A robot's wrist housing swings between two ball bearings. One of them sits on a flanged stub that is screwed to the housing's side. How far the stub stands out decides whether the bearings' outer rings reach their shoulders, or are forced against them.

What this part meets:

- The recess in the housing: 100.1 mm wide, 3 mm deep, with a 40 mm cable hole in its middle.
- The stub's foot: 100 mm in diameter, with the same 40 mm hole.
- Eight M10 screws on a 76 mm circle, the first at 22.5°.
- A gap between 0.2 and 0.8 mm, measured on assembly.
- Motor leads that pass through the hole and must not be cut.

One per robot; 100 a year.

The outer rings should just touch their shoulders, and no drawing tolerance promises that. So the stub's height is set with a flat ring of chosen thickness under its foot: 0.5 mm nominal, from 0.2 to 0.8.

It covers nearly the whole foot, 99.6 mm outside, so that eight M10 screws pull the stub down square. The 42 mm opening is 2 mm wider than the cable hole. The thin edge therefore stays back from the leads, which are drawn through during assembly. Eight 11 mm holes on the 76 mm circle let the screws pass, with over 6 mm of metal left toward the rim.

I cut it by laser from stainless shim stock. The rolled thickness does the measuring work, and nothing needs machining.

The part in build123d (millimetres):

```python
"""Tilt shim. Under the cable trunnion; chosen so that the tilt bearings' outer rings just touch their shoulders."""

import math
from typing import NamedTuple
from build123d import *

RING_GRIP = (0.01, 0.03)
RING_PLAY = 0.03
CLEAR = {3: 3.4, 4: 4.5, 5: 5.5, 6: 6.6, 8: 9, 10: 11, 12: 13.5, 16: 17.5}
SHIM_T = 0.5  # nominal; each is chosen on assembly from 0.2 to 0.8


class Bearing(NamedTuple):
    bore: float
    outside: float
    width: float

    @property
    def journal(self):
        """The shaft that the inner ring is pressed on."""
        return self.bore + RING_GRIP[self.bore > 50]

    @property
    def seat(self):
        """The bore that the outer ring is pressed into."""
        return self.outside - RING_GRIP[self.outside > 50]

    @property
    def sliding_seat(self):
        """The bore that the outer ring is pushed into by hand."""
        return self.outside + RING_PLAY


def at(place, x=0, y=0, z=0):
    return (place * Pos(x, y, z)).position


def polar(radius, angle, z=0):
    return Vector(radius * math.cos(math.radians(angle)), radius * math.sin(math.radians(angle)), z)


def circle(place, d, count, start=0):
    """The spots of a bolt circle."""
    return [at(place, *polar(d / 2, start + 360 * k / count)) for k in range(count)]


TILT_BEARING = Bearing(100, 140, 20)  # 61920: it bears 41 kN at rest, and gets 24 with the wrist's roll and tilt drives both at their peaks
TRUNNION_BOLTS = (76, 8, 22.5)
TRUNNION_BORE = 40


def post(place, d, height, mode=Mode.ADD, draft=0):
    """Adds or cuts a round boss that stands on place."""
    with Locations(place):
        if draft:
            Cone(d / 2 + draft * height, d / 2, height, align=(Align.CENTER, Align.CENTER, Align.MIN), mode=mode)
        else:
            Cylinder(d / 2, height, align=(Align.CENTER, Align.CENTER, Align.MIN), mode=mode)


bore = TRUNNION_BORE + 2
outside = TILT_BEARING.bore - 0.4
thickness = SHIM_T
holes = circle(Pos(), *TRUNNION_BOLTS)
d = CLEAR[10]

with BuildPart() as part:
    post(Pos(), outside, thickness)
    Hole(bore / 2)
    if holes:
        with Locations(*holes):
            Hole(d / 2)

result = part.part
```
